- Cover for an upright syringe port; it keeps dirt out and never comes off the device. Datum: port axis and main axis cross; heights above it.
- Port: 6.4 across at its foot, 5.8 near its top at 11.0. Mouth: female Luer, 4.3 with 6% taper.
- Two posts, 2 wide, front and rear: square hooks 7.66 across, underside at 4.55; ramped teeth 6.96 across at 6.2 to 6.3.
- The barrel below rises to 3.3. Behind, another piece starts 8.4 from the port's axis.
- When open, the lid must clear a syringe's lock collar: 110° or more.
- Opens at 10 to 25 N, shuts at 25 N or less.
- Wiped with alcohol; 20 million a year.

Captive, hinged and snapping shut: polypropylene does all three in one moulding.

A plain ring, 7.0 in the bore and 3.35 to 4.5 high, snaps under the square hooks with about 0.32 overlap a side and stays there. A strap 3.4 wide and 0.8 thick joins it to the lid. The strap's knee is thinned to 0.3 as a living hinge and stands well to the side, so the lid can swing clear. The piece is moulded folded, which saves a folding step.

The lid's skirt reaches down over the port. A bead inside its rim catches 0.16 a side under the teeth, ramped so that it can be pulled off again. A spigot, 0.04 tight, plugs the Luer mouth. A 2.9 recess from above cores it, so the wall stays even and the top does not sink.

The part in FreeCAD (millimetres):

```python
"""Port cap. Lid, strap and ring in one piece."""

import math

import FreeCAD as App
import Part
from FreeCAD import Vector

TAPER = 0.06
MOUTH = 4.3
STRIP = 1.05
PORT_TOP = 11.0
TOOTH_Z = 6.2
RAMP = 0.5
CAP_TOP, CAP_LOW, CAP_RIM, CAP_FLATS, CAP_HOLE, SKIRT_D = 15.0, 10.0, 5.3, 9.7, 2.9, 9.0
CAP_BORE, CAP_ROOF, SPIGOT_BAND, SPIGOT_END, SPIGOT_GRIP = 7.0, 13.6, 10.7, 9.7, 0.04
RING_Z, RING_TOP, RING_D = 3.35, 4.5, 9.8
STRAP_W, STRAP_T, STRAP_TOP, STRAP_KNEE = 3.4, 0.8, (-8.1, CAP_LOW), (-8.5, 7.8)
HINGE_Y, HINGE_Z, HINGE_SLOPE, HINGE_T, HINGE_R = -8.5, 7.35, 32, 0.3, 1.0  # the strap's knee is a living hinge


def socket(depth):
    """Radius of a female Luer at this depth."""
    return (MOUTH - TAPER * depth) / 2


def polygon(points):
    """A flat face with these corners."""
    return Part.Face(Part.makePolygon(points + points[:1]))


def turned(*points):
    """A solid turned about Z from a profile of (radius, height) points."""
    return polygon([Vector(x, 0, z) for x, z in points]).revolve(Vector(0, 0, 0), Vector(0, 0, 1), 360)


def corners(solid, *points):
    """The round edges of a turned solid at these points of its profile."""
    return [e for e in solid.Edges if type(e.Curve) is Part.Circle
            and any(abs(e.Curve.Radius - x) < 0.001 and abs(e.Curve.Center.z - z) < 0.001 for x, z in points)]


def cap_bore(z):
    """Radius inside the port cap at this height; it has draft all the way up."""
    return CAP_BORE / 2 - 0.01 * (z - CAP_RIM)


band, shank = ((socket(PORT_TOP - z) + SPIGOT_GRIP / 2, z) for z in (SPIGOT_BAND, CAP_ROOF))
roof, floor, recess = (cap_bore(CAP_ROOF), CAP_ROOF), (CAP_HOLE / 2 - 0.1, SPIGOT_END + 0.8), (CAP_HOLE / 2, CAP_TOP)

corner_r = CAP_FLATS / 2 / math.cos(math.radians(22.5))
angles = [math.radians(22.5 + 45 * i) for i in range(8)]
lid = polygon([Vector(corner_r * math.cos(a), corner_r * math.sin(a), CAP_LOW) for a in angles])
lid = lid.extrude(Vector(0, 0, CAP_TOP - CAP_LOW))
lid = lid.makeFillet(0.6, [e for e in lid.Edges if abs(e.CenterOfMass.z - (CAP_LOW + CAP_TOP) / 2) < 0.01])
lid = lid.makeFillet(0.3, [e for e in lid.Edges if e.CenterOfMass.z > CAP_TOP - 0.01])

# A plain ring, and the lid's round skirt
ring = turned((cap_bore(RING_Z) + 0.2, RING_Z), (RING_D / 2, RING_Z), (RING_D / 2, RING_TOP),
              (cap_bore(RING_TOP), RING_TOP), (cap_bore(RING_Z), RING_Z + 0.3))
ring = ring.makeFillet(0.25, corners(ring, (RING_D / 2, RING_TOP)))
skirt = Part.makeCylinder(SKIRT_D / 2, CAP_LOW - CAP_RIM, Vector(0, 0, CAP_RIM))
skirt = skirt.makeFillet(0.25, corners(skirt, (SKIRT_D / 2, CAP_RIM)))

# Makers mould the strap flat and fold it; here it is moulded folded
path = [Vector(-STRAP_W / 2, y, z) for y, z in
        ((0.3 - SKIRT_D / 2, CAP_LOW), STRAP_TOP, STRAP_KNEE, (0.4 - SKIRT_D / 2, RING_Z + STRAP_T / 2))]
normals = [Vector(1, 0, 0).cross(b - a).normalize() for a, b in zip(path, path[1:])]
mitres = [(m + n) * (1 / (1 + m.dot(n))) for m, n in zip(normals, normals[1:])]
offsets = [n * (STRAP_T / 2) for n in [normals[0]] + mitres + [normals[-1]]]
inside = [p + d for p, d in zip(path, offsets)]
outside = [p - d for p, d in zip(path, offsets)]
strap = polygon(inside + outside[::-1]).extrude(Vector(STRAP_W, 0, 0))
for i, radius in ((1, 0.8), (2, 1.5)):
    for point, r in ((inside[i], radius - STRAP_T / 2), (outside[i], radius + STRAP_T / 2)):
        middle = point + Vector(STRAP_W / 2, 0, 0)
        strap = strap.makeFillet(r, [e for e in strap.Edges if e.CenterOfMass.distanceToPoint(middle) < 0.001])
slope = math.radians(HINGE_SLOPE)
hinge = Vector(-STRAP_W / 2, HINGE_Y + (HINGE_T + HINGE_R) * math.cos(slope), HINGE_Z + (HINGE_T + HINGE_R) * math.sin(slope))
strap = strap.cut(Part.makeCylinder(HINGE_R, STRAP_W, hinge, Vector(1, 0, 0)))

cap = lid.fuse(skirt).fuse(ring).fuse(strap).removeSplitter()

# Room for the port, with a bead at the rim, round a spigot that plugs its mouth; the recess cores the spigot
r, crest = cap_bore(TOOTH_Z), cap_bore(TOOTH_Z) / STRIP
room = turned((0, CAP_RIM), (CAP_BORE / 2, CAP_RIM), (crest, CAP_RIM + 0.35), (crest, TOOTH_Z - RAMP + 0.05),
              (r, TOOTH_Z - 0.03), roof, shank, band, (band[0] - 0.65, SPIGOT_END), (0, SPIGOT_END))
room = room.makeFillet(0.35, corners(room, roof, shank))
core = turned((0, floor[1]), floor, recess, (0, CAP_TOP))
core = core.makeFillet(0.35, corners(core, floor))
cap = cap.cut(room).cut(core).removeSplitter()
cap = cap.makeFillet(0.2, corners(cap, recess))

result = cap
Part.show(result)
```
